Carrying a folded stair chair must not let its seat slide open, so this part has to catch the seat's cross axle by itself and let go when lifted by hand. It turns on a 12 mm bush; from that centre the 14 mm axle comes to rest 68 mm to the rear at the same height, having arrived from behind, and a fixed level surface 16 mm below the centre, from 28 mm behind to 22 mm ahead, is available for stops. The axle may pull rearwards with 300 N in any carrying position, there is no room for a spring, and 300 are needed a year.

Without a spring, the shape must do the holding. The tooth drops behind the axle to 6 mm below its centre, and its face is undercut by 10°. A rearward pull therefore presses the hook down instead of lifting it.

Behind the tooth a 22 mm long ramp lets the arriving axle raise the hook, which then falls shut by its weight. A rear toe rests on the level surface and leaves 0.8 mm above the axle. A front toe stops the hook at 12°, where the tip clears the axle by nearly 3 mm.

The arm is 10 mm deep and 3 mm thick. The pull acts about 14 mm below its middle: 300 N × 14 mm = 4.2 N m, or some 95 MPa with the direct pull. S355 carries that well.

The outline is flat, so one laser cut makes it. Zinc plating keeps the 12.25 mm pivot eye and the tooth thin-coated and free to move.

The part in build123d (millimetres):

```python
"""Fold hook."""

from functools import cache
from math import asin, atan2, cos, degrees, dist, hypot, radians, sin, tan
from build123d import *

RAIL_H = 32
RAIL_MID = -RAIL_H / 2
SLIDE_AXLE_D = 14
LATCH_LIFT = 12
LATCH_PLAY = 0.8
LATCH_BITE = 6
LATCH_UNDERCUT = 10
LATCH_RAMP = 25
HOOK_REACH = 68
LUG_T = 3
EYE_D = 12.25


def polar(length, angle, start=(0, 0)):
    return start[0] + length * cos(radians(angle)), start[1] + length * sin(radians(angle))


def local(point, origin, angle):
    """A point as seen in a frame at origin whose first axis rises at angle."""
    return polar(dist(point, origin), degrees(atan2(point[1] - origin[1], point[0] - origin[0])) - angle)


def tangents(circles):
    """Start, end and heading of the straights between circles (x, y, r); r is positive for a left turn."""
    runs = []
    for (ax, ay, ar), (bx, by, br) in zip(circles, circles[1:]):
        way = degrees(atan2(by - ay, bx - ax) - asin(max(-1, min(1, (br - ar) / hypot(bx - ax, by - ay)))))
        runs.append((polar(ar, way - 90, (ax, ay)), polar(br, way - 90, (bx, by)), way))
    return runs


def course(circles, offset=0, closed=False):
    """The straights and arcs that run round the circles, shifted to the right by offset."""
    circles = [(x, y, r + offset) for x, y, r in circles]
    runs, edges = tangents(circles + circles[:1] * closed), []
    for (start, end, way), after in zip(runs, runs[1:] + [runs[0] if closed else None]):
        if dist(start, end) > 1e-4:
            edges.append(Edge.make_line(start, end))
        if after and dist(end, after[0]) > 1e-4:
            edges.append(Edge.make_tangent_arc(end, polar(1, way), after[0]))
    return edges


def corners(points):
    """The circles that round those corners (x, y, r) which have a radius."""
    circles = []
    for a, p, b in zip(points[-1:] + points[:-1], points, points[1:] + points[:1]):
        if len(p) == 2:
            circles.append((*p, 0))
            continue
        way = degrees(atan2(p[1] - a[1], p[0] - a[0]))
        turn = (degrees(atan2(b[1] - p[1], b[0] - p[0])) - way + 180) % 360 - 180
        r = p[2] if turn > 0 else -p[2]
        circles.append((*polar(r / cos(radians(turn / 2)), way + turn / 2 + 90, p[:2]), r))
    return circles


def outline(*points):
    """A face with these corners; a third number rounds the corner."""
    return Face(Wire(course(corners(list(points)), closed=True)))


def catch_tooth(axle):
    """The corners of a tooth that stands up ahead of the slide axle at x = axle. Its face is undercut, so that the load draws it in."""
    tip, deck = axle + SLIDE_AXLE_D / 2 + 0.3, -SLIDE_AXLE_D / 2 - LATCH_PLAY
    return [(tip + (LATCH_BITE - deck) * tan(radians(LATCH_UNDERCUT)), deck), (tip, LATCH_BITE), (tip + 3, LATCH_BITE), (tip + LATCH_RAMP, deck)]


@cache
def make_fold_hook():
    """Drops over the slide axle and keeps the seat folded for carrying. Its two toes stop it on its bracket."""
    tooth = [(-x, -z) for x, z in catch_tooth(HOOK_REACH)]
    (nose, roof), toe = tooth[-1], local((14, RAIL_MID), (0, 0), -LATCH_LIFT)
    with BuildPart() as hook:
        with BuildSketch(Plane.XZ):
            add(outline(toe, (12, 10, 8), (-30, roof + 10, 20), (nose, roof + 10, 4), *tooth[::-1], (-45, roof, 6), (-26, RAIL_MID), (-20, RAIL_MID)))
            Circle(EYE_D / 2, mode=Mode.SUBTRACT)
        extrude(amount=LUG_T / 2, both=True)
    return hook.part


result = make_fold_hook()
```
